This part carries and insulates the only coil of a 115 V pump motor. All sizes are from the centre of the core bar.

The bar is a stack of sheets, 21 mm wide and 38 mm deep, and one sheet more or less must still fit. Above and below, stator iron leaves 32 mm of height; this iron is also 38 mm deep. On one side, more iron begins 20 mm from the bar's centre line.

The winding is 410 turns of 0.63 mm enamelled wire, 7.3 mm deep, with 0.3 mm of tape over it. The inner end of the wire must not cross the layers above it.

Four bought solder turrets go at the lower end and face the rear. Each has a knurled shank of 1.5 x 4 mm and stands 4.8 mm proud, and they need 8 mm between centres for hand soldering. Their tips must stay within 33 mm of the centre.

The coil may reach 120 C, and everything is later cast in resin.

Insulation next to a 120 C winding calls for a flame-retardant, glass-filled nylon, PA6-GF30 V0, and the shape suits injection moulding. The mould parts across the middle of the bar's depth, and slides form the eye.

At its narrowest the eye is 21.2 x 38.7 mm, which accepts the extra sheet. The body is 31.6 mm high for the 32 mm window. Between its cheeks, 1.4 mm thick at the mould's parting and drafted down to 0.8 mm at their front and rear edges, it leaves 28.8 mm, room for ten layers of 41 turns. The cheeks stand 7.8 mm high, just above coil and tape, and end 0.3 mm from the iron beside them.

Four bosses, 4.5 mm across and 8 mm apart, hang from the lower cheek. They lie behind the iron, so a turret's shank ends 4.5 mm from it. Each hole is 0.5 mm deeper than the shank.

Two 1.8 mm slots in the lower cheek lie between bosses. Each wire end leaves by its own slot, so the start never crosses a layer.

CAD program (build123d, mm):

```python
"""Bobbin. The origin is the centre of the core bar; Y points up, and the turrets face the rear, -Z."""

from build123d import *

DRAFT = 0.6
PLAY = 0.1
HANGING = (Align.CENTER, Align.CENTER, Align.MAX)
LEAD_IN = 0.5
STACK_L = 38
STACK_SCATTER = 0.5  # one sheet more or less
YOKE_W = 21
WINDOW_H = 32
BOBBIN_T = 1.4
COIL_CORNER = 1
CHEEK_H = 7.8
BOBBIN_L = WINDOW_H - 4 * PLAY
TURRET_X, TURRET_Y, TURRET_Z, TURRET_PITCH = -8, -19, -27.5, 8  # the first of four solder turrets under the bobbin's lower cheek
TURRET_BOSS_W, TURRET_BOSS_L, WIRE_SLOT = 4.5, 6, 1.8
EYE_W = YOKE_W + 2 * BOBBIN_T
EYE_L = STACK_L + STACK_SCATTER + 2 * BOBBIN_T
TURRET_D = 1.5
TURRET_SHANK = 4
TURRET_SEATS = [Pos(TURRET_X + n * TURRET_PITCH, TURRET_Y, TURRET_Z) * Rot(Y=180) for n in range(4)]
FINISH_X, START_X = TURRET_X + 1.5 * TURRET_PITCH, TURRET_X + 2.5 * TURRET_PITCH


def bobbin_body():
    with BuildPart() as body:
        with BuildSketch():
            Rectangle(EYE_W, BOBBIN_L - BOBBIN_T)
        extrude(amount=EYE_L / 2, both=True, taper=DRAFT)
        fillet([edge for edge in body.edges().filter_by(Axis.Y) if abs(edge.center().Z) > 1], COIL_CORNER)
        with BuildSketch():
            with GridLocations(0, BOBBIN_L - BOBBIN_T, 1, 2):
                Rectangle(EYE_W + 2 * CHEEK_H, BOBBIN_T)
        extrude(amount=EYE_L / 2 + CHEEK_H, both=True, taper=DRAFT)
        # a boss for each turret hangs from the lower cheek
        with BuildSketch(Plane.XY.offset(TURRET_Z + TURRET_BOSS_L)):
            with Locations(*[(seat.position.X, TURRET_Y) for seat in TURRET_SEATS]):
                Circle(TURRET_BOSS_W / 2)
                Rectangle(TURRET_BOSS_W, -TURRET_Y - (BOBBIN_L - BOBBIN_T) / 2, align=(Align.CENTER, Align.MIN))
        extrude(amount=-TURRET_BOSS_L, taper=DRAFT)
    return body.part


def bobbin_eye():
    with BuildPart() as eye:
        with BuildSketch(Plane.XZ):
            Rectangle(YOKE_W + 2 * PLAY, STACK_L + STACK_SCATTER + 2 * PLAY)
        extrude(amount=BOBBIN_L / 2, both=True, taper=-DRAFT)
    return eye.part


with BuildPart() as bobbin:
    add(bobbin_body())
    add(bobbin_eye(), mode=Mode.SUBTRACT)
    with Locations(*TURRET_SEATS):
        Cylinder(TURRET_D / 2, TURRET_SHANK + LEAD_IN, align=HANGING, mode=Mode.SUBTRACT)
    # each end of the winding leaves by a slot of its own, so that the start crosses no layer
    with Locations(*[(x, -BOBBIN_L / 2, -EYE_L / 2) for x in (FINISH_X, START_X)]):
        Box(WIRE_SLOT, 2 * BOBBIN_T, CHEEK_H, align=HANGING, mode=Mode.SUBTRACT)

result = bobbin.part
```
